Two upright rollers steer an 8 mm polyurethane-jacketed cable sideways as it is wound on a drum. You design the roller; 600 are needed a year.

It turns on a fixed 6 mm steel pin. The two pins stand 22 mm apart, and the cable runs between them with a little play. Above and below, flat aluminium faces 36 mm apart hold the pins. The cable passes 14 mm above the lower face.

The cable runs at up to 31 m/min, wet and gritty, and nobody will grease anything. If the winding jams, the cable can press on one roller with 210 N.

No grease, water and a steel pin point to acetal, which slides on steel wet or dry. The roller then is its own bearing and needs no bush.

A diameter of 12 mm leaves 22 - 12 = 10 mm between the rollers, so the 8 mm cable has 1 mm on each side. Ground rod comes in this size, and the piece is only drilled, chamfered and parted on a lathe.

The bore is 6.2 mm: the 0.2 mm of play lets grit rinse through. At 35.4 mm length, the roller has 0.6 mm of end play between the faces. A jam presses the bore with 210 / (6 x 35.4) = 1 MPa, little for acetal. The end that is machined before parting has 0.5 mm chamfers outside and in the bore.

The part in FreeCAD (millimetres):

```python
"""Side roller."""

import FreeCAD as App
import Part
from FreeCAD import Vector

LEAD_IN = 0.5
PIN_D = 6
SIDE_ROLLER_D = 12
BRIDGE_Z = (428, 464)


def section(*corners):
    """Half the section of a turned piece, as (radius, z)."""
    points = [Vector(x, 0, z) for x, z in corners]
    return Part.Face(Part.makePolygon(points + points[:1]))


length, r, hole = BRIDGE_Z[1] - BRIDGE_Z[0] - 0.6, SIDE_ROLLER_D / 2, PIN_D / 2 + 0.1
roller = section(
    (hole, 0),
    (r, 0),
    (r, length - LEAD_IN),
    (r - LEAD_IN, length),
    (hole + LEAD_IN, length),
    (hole, length - LEAD_IN),
).revolve(Vector(0, 0, 0), Vector(0, 0, 1), 360)

result = roller
Part.show(result)
```
